- Upper side of the hinge frame that joins a robot's forearm to its elbow servo. A lower cheek on a tail bearing steadies the frame but slides, so it takes no vertical force. The bearing lies 105 mm below the datum.
- Datum: the elbow's upright axis, at the face of the servo's output horn.
- Horn: 44 mm across, with a 16 mm pilot that stands 2 mm proud. Eight M3 threads lie on a 36 mm circle, the first 22.5 degrees from the forearm's direction.
- Forearm's web: an upright wall 50 mm wide and 8 mm thick. Its near face is 76 mm from the axis and its top is level with the horn's face. Three M4 threads, 16 mm apart, lie 80 mm out.
- The servo's case ends 5 mm below the horn's face.
- Loads: 3.5 N m about the axis; 110 N vertically, 165 mm from the axis, when the tool is pressed down.
- Outdoors, in rain. One a year.

Horn and web are level, so a flat plate joins them. It is milled from 6 mm 6061 and anodised black against the weather.

The outline is a 25 mm radius round the axis that runs straight out to the web's far face at 84 mm. A 16.1 mm bore centres it on the pilot, and eight 3.4 mm holes take the horn's screws. At 3.5 N m each screw carries 3.5 / (8 x 0.018) = 24 N. Three 4.5 mm holes hold the web.

The vertical force decides the thickness. Between horn and web the plate has a 32 x 24 mm window, which saves 12 g and leaves two strips, 26 mm wide together. Taken as a plain cantilever over the 54 mm from the horn's edge to the web, the stress is 110 x 54 / (26 x 6² / 6) = 38 MPa, far below the alloy's 240 MPa or so. The force's lever is shared with the lower cheek as level forces of 110 x 165 / 107 = 170 N, which add 1 MPa.

The model, in CadQuery:

```python
"""Elbow upper cheek."""

import cadquery as cq

CLEAR = {3: 3.4, 4: 4.5, 5: 5.5, 8: 9}  # ISO 273 medium
HORN_PILOT = 16
HORN_BOLTS = 18
ELBOW_WEB = 76
WEB_T = 8
WEB_W = 50
WEB_BOLTS = (-16, 0, 16)
CHEEK_T = 6

web = ELBOW_WEB
thickness = CHEEK_T

window = (
    cq.Workplane("XY")
    .center(web - 26, 0)
    .rect(32, 24)
    .extrude(thickness)
    .edges("|Z")
    .fillet(7)
)

part = (
    cq.Workplane("XY")
    .moveTo(0, -WEB_W / 2)
    .lineTo(web + WEB_T, -WEB_W / 2)
    .lineTo(web + WEB_T, WEB_W / 2)
    .lineTo(0, WEB_W / 2)
    .threePointArc((-WEB_W / 2, 0), (0, -WEB_W / 2))
    .close()
    .extrude(thickness)
    .edges("|Z")
    .edges(">X")
    .fillet(2)
    .cut(window)
)

part = (
    part.faces(">Z")
    .workplane(origin=(0, 0, 0))
    .pushPoints([(web + WEB_T / 2, y) for y in WEB_BOLTS])
    .hole(CLEAR[4])
    .faces(">Z")
    .workplane(origin=(0, 0, 0))
    .hole(HORN_PILOT + 0.1)
    .faces(">Z")
    .workplane(origin=(0, 0, 0))
    .polarArray(HORN_BOLTS, 22.5, 360, 8)
    .hole(CLEAR[3])
)

result = part
```
